A miniature air cylinder needs an end cover that guides its 3.1 mm stainless rod, seats its return spring and ends its stroke. Measured from the cover's outer face, the rod's stop, a cone growing from 3.1 to 3.35 mm, must come to rest with its large end 1.4 mm inside. It arrives there with about 9 N, or 15 N in a pressure test, while the spring, 4.45 mm outside and 3.7 mm inside, presses with up to 3.4 N. The cover sits in a barrel of 4.8 mm bore and 5.5 mm outside, whose last 0.7 mm closes inward after fitting, to 4.5 mm inside and 5.1 mm outside at its end. The spring's chamber has no other vent, and gel lies on the rod. Thirty a year.

Acetal runs dry on stainless steel, so the cover is its own bearing and needs no bush. I turn it with bore, seat and groove in one chucking, which keeps them concentric.

The bore is 3.15 mm. The gap of 0.025 mm a side guides the rod and lets the chamber breathe about 63 mm³ a stroke while keeping grit out; thin liquid can still pass. The outer edge stays sharp to scrape off gel. The inner edge has a 0.1 mm chamfer that matches the rod's cone. That ring is 1.0 mm² in plan, so 9 N presses it with about 9 MPa, and the test's 15 N with about 15 MPa.

Outside, a 5.5 mm rim 0.25 mm thick covers the barrel's end. Behind it a tapered groove, 4.5 mm at its root, receives the closed-in mouth.

The model, in FreeCAD:

```python
"""Rod cover. From its outer face at z = 0, inward. It guides and scrapes the rod, seats the spring and ends the stroke.

The spring's chamber breathes through its running gap, 0.025 a side. That passes the 63 mm3 of air of a stroke at 0.01 bar, but no grit,
and gel at under 1 mm3 a second; were it stopped up, the suction would cost the return 0.7 N. The rod has no boot."""

import FreeCAD as App
import Part
from FreeCAD import Vector

BORE = 4.8
BARREL_D = 5.5
EDGE = 0.1
COVER_L, COVER_RIM, COVER_BORE = 1.4, 0.25, 3.15  # leaves the spring its room round the rod
ROLL_L, ROLL_IN = 0.7, 0.2  # the barrel's end, rolled into the cover's groove
STOP_D = 3.35


def post(d, z0, z1):
    """A round boss, or a bore, along z."""
    return Part.makeCylinder(d / 2, abs(z1 - z0), Vector(0, 0, min(z0, z1)))


def cone(d0, d1, z0, z1):
    return Part.makeCone(d0 / 2, d1 / 2, z1 - z0, Vector(0, 0, z0))


def rims(part, d, *heights):
    """The circles of that diameter at those heights."""
    circles = [e for e in part.Edges if isinstance(e.Curve, Part.Circle)]
    return [e for e in circles if abs(e.Curve.Radius - d / 2) < 1e-4 and any(abs(e.Curve.Center.z - z) < 1e-4 for z in heights)]


cover = post(BARREL_D, 0, COVER_RIM)
cover = cover.fuse(cone(BORE - 2 * ROLL_IN + EDGE, BORE, COVER_RIM, COVER_RIM + ROLL_L))
cover = cover.fuse(post(BORE, COVER_RIM + ROLL_L, COVER_L)).removeSplitter()
cover = cover.makeChamfer(EDGE, rims(cover, BORE, COVER_L))
cover = cover.cut(post(COVER_BORE, 0, COVER_L))
cover = cover.makeChamfer((STOP_D - COVER_BORE) / 2, rims(cover, COVER_BORE, COVER_L))

result = cover
Part.show(result)
```
